Design the cross member that ties pairs of uprights in a robot's ball tower. The uprights' facing sides are 535 mm apart. Each is 25 mm wide and has a 6.6 mm hole on its centre line, through which an M6 screw reaches 13 mm past the facing side. On some of the six members a clear sheet is fixed with M5 screws 235 mm either side of the middle, and other fittings go on at places chosen during the build. Students also grab a member when they lift the robot, which puts about 310 N on the middle of it. Six are needed a year, and mass matters.

The member has to fill a 535 mm gap, take a screw in each end and accept fittings anywhere along it. A piece of 25 mm T-slot bar in 6063-T6 does all three with two saw cuts and two tapped holes.

Taken as simply supported, a 310 N pull at the middle bends it by 310 × 0.535/4 = 41 N m. The bar's section modulus is about 1,280 mm³, so the stress is 32 MPa, well inside what 6063-T6 carries.

Each end is tapped M6 in the 5 mm core hole, 18 mm deep, so the screw's 13 mm goes in without bottoming. The ends are sawn square because they set the distance between the uprights. There are no cross holes: the sheet and the other fittings hold on nuts in the slots, so all six members are the same piece.

CAD program (FreeCAD, mm):

```python
"""Tower rung."""

import FreeCAD as App
import Part
from FreeCAD import Vector

BAR = 25
HALF = BAR / 2
SLOT_W, SLOT_LIP, SLOT_ROOM, SLOT_DEEP, SLOT_FLOOR = 6.5, 1.8, 16.4, 8.1, 6.4
BAR_CORE, BAR_THREAD = 5, 18
INNER_Y = 315
NEAR_Y, FAR_Y = -INNER_Y, 245


def bar_outline():
    side = [(SLOT_W / 2, HALF), (SLOT_W / 2, HALF - SLOT_LIP), (SLOT_ROOM / 2, HALF - SLOT_LIP),
        (SLOT_ROOM / 2, HALF - SLOT_DEEP + (SLOT_ROOM - SLOT_FLOOR) / 2), (SLOT_FLOOR / 2, HALF - SLOT_DEEP)]
    side = [(HALF - 1, HALF)] + side + [(-u, v) for u, v in reversed(side)] + [(1 - HALF, HALF)]
    return [Vector(u * c - v * s, u * s + v * c, 0) for c, s in ((1, 0), (0, 1), (-1, 0), (0, -1)) for u, v in side]


length = (FAR_Y - HALF) - (NEAR_Y + HALF)

points = bar_outline()
profile = Part.Face(Part.makePolygon(points + points[:1]))
piece = profile.extrude(Vector(0, 0, length))
piece = piece.cut(Part.makeCylinder(BAR_CORE / 2, length))
for z in (0, length - BAR_THREAD):
    piece = piece.cut(Part.makeCylinder(3, BAR_THREAD, Vector(0, 0, z)))

result = piece
Part.show(result)
```
